Four upright plates of a rail trolley stand on a common base, a pair near each end, their inner faces 84 mm apart, and each pair needs tying together. Spring-loaded wheel arms push each upright outward with 825 N, acting up to 225 mm above the base's top. The same tie carries an M10 towing eye on the centre line, 89 mm above the base, with a collar of 25 mm; a dead robot is pulled by it along the rail with 450 N, square to the tie's face. The rail's underside passes 134 mm above the base. It works in wet coal dust, and the yearly need is 240.

A plate set across the gap ties the uprights and takes the eye directly. It is laser-cut from 6 mm S235, 84 wide and 110 high, welded to base and uprights and powder coated with them. The top stays 24 mm under the rail.

A window of 54 × 58 mm with 16 mm corners lightens the lower part. Above it a strip 40 mm deep remains, and the 11 mm hole for the eye leaves 29 mm of that. Towing bends this strip: taken as simply supported, 450 × 84 / 4 = 9,450 N mm on a section modulus of 174 mm³ gives 54 MPa. The arms' push, levered about the base, is 825 × 225 / 90 = 2,063 N in the same strip, or 12 MPa. Both are far below the 235 MPa yield, and the eye's collar lies wholly on solid plate.

The model, in FreeCAD:

```python
"""Cross web. y is the height above the base's top; z runs along the rail, from the middle of the plate's thickness."""

import FreeCAD as App
import Part
from FreeCAD import Vector

UPRIGHT_Y = 42
WEB_T = 6
WEB_H = 110
TOW_H = 89
CLEAR = {3: 3.4, 4: 4.5, 5: 5.5, 6: 6.6, 8: 9, 10: 11, 12: 13.5}
Z = Vector(0, 0, 1)


def oblong(w, h, r, x, y, zs):
    box = block((x - w / 2, x + w / 2), (y - h / 2, y + h / 2), zs)
    corners = [e for e in box.Edges if abs(e.Vertexes[0].Z - e.Vertexes[1].Z) > 0.001]
    return box.makeFillet(r, corners)


def drill(spots, out, d, depth):
    """Round holes, from spots on a face whose normal is out."""
    return [Part.makeCylinder(d / 2, depth, Vector(*p), -out) for p in spots]


def block(xs, ys, zs):
    return Part.makeBox(xs[1] - xs[0], ys[1] - ys[0], zs[1] - zs[0], Vector(xs[0], ys[0], zs[0]))


def both(size):
    return -size / 2, size / 2


web = block(both(2 * UPRIGHT_Y), (0, WEB_H), both(WEB_T))
web = web.cut(oblong(54, 58, 16, 0, 41, both(WEB_T)))
web = web.cut(drill([(0, TOW_H, WEB_T / 2)], Z, CLEAR[10], WEB_T))

result = web
Part.show(result)
```
